Design the bracket that ties together a corner of a laser cutter's frame and anchors the gantry's drive belt. This hand, with the rail running off to the left of the leg as seen from outside, is needed 80 times a year.

Datum: the axis of a 20 mm square leg, at its top. An upright 20 x 40 mm slotted rail butts against the leg from the inward side, top level, with slots 10 and 30 mm down. The leg has the same slot in its outer side. A 5.5 mm hole through it, 30 mm down, leads to an M5 thread in a cross rail.

The belt runs above the rail, 26 mm up. It ends on an M4 cross pin in a slider 24 mm long, 17 wide and 14 high, which an M5 bolt draws outward. The pin starts 10 mm inward of the axis and needs 10 mm of travel. The pin must also clamp the slider once set.

Belt pull reaches 100 N. The carriage's 8 mm side plate, whose near face is 11.5 mm outside the rail's centre plane, must stop 30 mm inward of the axis.

One printed PETG piece does three jobs: splice plate, belt anchor and end stop.

A 7 mm wall covers the outer sides of leg and rail. Four M5 screws on a 20 mm square hold it: three in slot nuts, and one through the leg into the cross rail. The belt acts 36 mm above the upper screws, so 100 N gives 3.6 N m, which the block resting on rail and leg and the end wall outside the leg help to carry.

Above the frame, a tunnel 17.6 x 14.6 mm guides the slider with 0.3 mm of play all round. The bolt passes through a 6 mm end wall. A slot through both sides gives the pin its 10 mm of travel. Tightening the pin's nut doesn't squeeze the tunnel on the slider: its sides are joined at roof and floor, closing the 0.6 mm of play would take over 1 kN, and head and nut would sink into the PETG first. It locks the pin in its slot instead, and the pin holds the slider, which keeps its play. This needs an M4 washer, 9 mm across, under both head and nut: 300 N of grip then presses on the PETG with 12 MPa, and at a friction of 0.2 on two sides holds 120 N, more than the belt pulls, when freshly tightened. PETG creeps under such pressure, and once a sixth of the grip is lost the pin can slip at 100 N. So the M5 bolt stays tight after setting, and holds the slider from the end wall.

The inward end is flat, 30 mm from the axis. The carriage plate overlaps the wall by 5.5 mm there and stops.

It prints on its end wall, so the tunnel stands upright and needs no support. Belt pull presses the layers together.

The model, in build123d:

```python
"""Left corner. The origin lies on the leg's axis, 260 mm below its top; x points outward along the rail, and the outer side faces -y."""

from build123d import *

CELL = 20
HALF = CELL / 2
CLEAR = {2.5: 2.9, 3: 3.4, 4: 4.5, 5: 5.5}
SEAT = 5  # what an M5 x 10 clamps onto a slot nut
FIT = 0.3  # play round printed pieces
FRAME_L = 1540
FRAME_H = 260
LEG_X = FRAME_L / 2 - HALF
IN_X = LEG_X - HALF
SIDE_Z = FRAME_H - CELL  # middle of the side rails
END_Z = SIDE_Z - HALF  # middle of the upper end rails
CORNER_X0, CORNER_X1, CORNER_T = -30, 22, 7
CORNER_Z0, CORNER_STEP, CORNER_TOP = 200, 272, 298
TENSION_OUT, TENSION_IN, TENSION_WALL, TAKE_UP = 15, 13, 6, 10
SLIDER_W = 17
SLIDER_H = 14
PIN_X, PIN_D, Y_BELT_Z = IN_X, 4, 286
X, Y, Z = Vector(1, 0, 0), Vector(0, 1, 0), Vector(0, 0, 1)
ON_BASE = (Align.CENTER, Align.CENTER, Align.MIN)
CUT = Mode.SUBTRACT


def at(origin, z=Z, x=None):
    """The place at origin whose z axis, and x axis if given, point those ways."""
    return Location(Plane(Vector(origin), x_dir=x if x is not None else (X if abs(Vector(z).X) < 0.5 else Z), z_dir=z))


def block(xs, ys, zs, mode=Mode.ADD):
    with Locations((min(xs), min(ys), min(zs))):
        Box(abs(xs[1] - xs[0]), abs(ys[1] - ys[0]), abs(zs[1] - zs[0]), align=Align.MIN, mode=mode)


def boss(origin, along, d, length, mode=Mode.ADD):
    with Locations(at(origin, along)):
        Cylinder(d / 2, length, align=ON_BASE, mode=mode)


def bore(origin, along, d, length, up=None):
    boss(origin, along, d, length, CUT)
    if up is not None:
        with Locations(at(origin, along, up) * Rot(Z=-45)):
            Box(d / 2, d / 2, length, align=Align.MIN, mode=CUT)  # a large hole that is printed lying is a teardrop


def screw_seat(origin, along, length, d=5, up=None):
    """A counterbored hole, measured from the face that is clamped."""
    bore(origin, along, CLEAR[d], length)
    bore(Vector(origin) + along * SEAT, along, 2 * d + 0.5, length, up)


def prism(plane, points, length, radius=0, mode=Mode.ADD):
    with BuildSketch(plane) as outline:
        Polygon(*points, align=None)
        if radius:
            fillet(outline.vertices(), radius)
    extrude(outline.sketch, amount=length, dir=plane.z_dir, mode=mode)


mirrored = False

face, slider_end = -HALF - CORNER_T, CORNER_X1 - TENSION_WALL
with BuildPart() as bracket:
    prism(Plane.YZ.offset(CORNER_X0), [(face, CORNER_Z0), (HALF, CORNER_Z0), (HALF, FRAME_H), (TENSION_IN, FRAME_H + 3), (TENSION_IN, CORNER_TOP - 3),
                                       (TENSION_IN - 3, CORNER_TOP), (3 - TENSION_OUT, CORNER_TOP), (-TENSION_OUT, CORNER_TOP - 3),
                                       (-TENSION_OUT, CORNER_STEP + 2), (face, CORNER_STEP)], CORNER_X1 - CORNER_X0)
    chamfer(bracket.edges().group_by(Axis.X)[-1], 1.5)
    block((CORNER_X0, HALF), (-HALF, TENSION_IN), (CORNER_Z0, FRAME_H), CUT)
    with Locations(((CORNER_X0 + slider_end) / 2, 0, Y_BELT_Z)):
        Box(slider_end - CORNER_X0, SLIDER_W + 2 * FIT, SLIDER_H + 2 * FIT, mode=CUT)
    bore((slider_end, 0, Y_BELT_Z), X, CLEAR[5], TENSION_WALL)
    with BuildSketch(Plane.XZ):
        with Locations((PIN_X - LEG_X + TAKE_UP / 2, Y_BELT_Z)):
            SlotCenterToCenter(TAKE_UP, CLEAR[PIN_D])
    extrude(amount=TENSION_OUT, both=True, mode=CUT)
    for x in (-CELL, 0):
        for z in (END_Z, END_Z + CELL):
            screw_seat((x, -HALF, z), -Y, CORNER_T)
    if mirrored:
        mirror(about=Plane.XZ, mode=Mode.REPLACE)

result = bracket.part
```
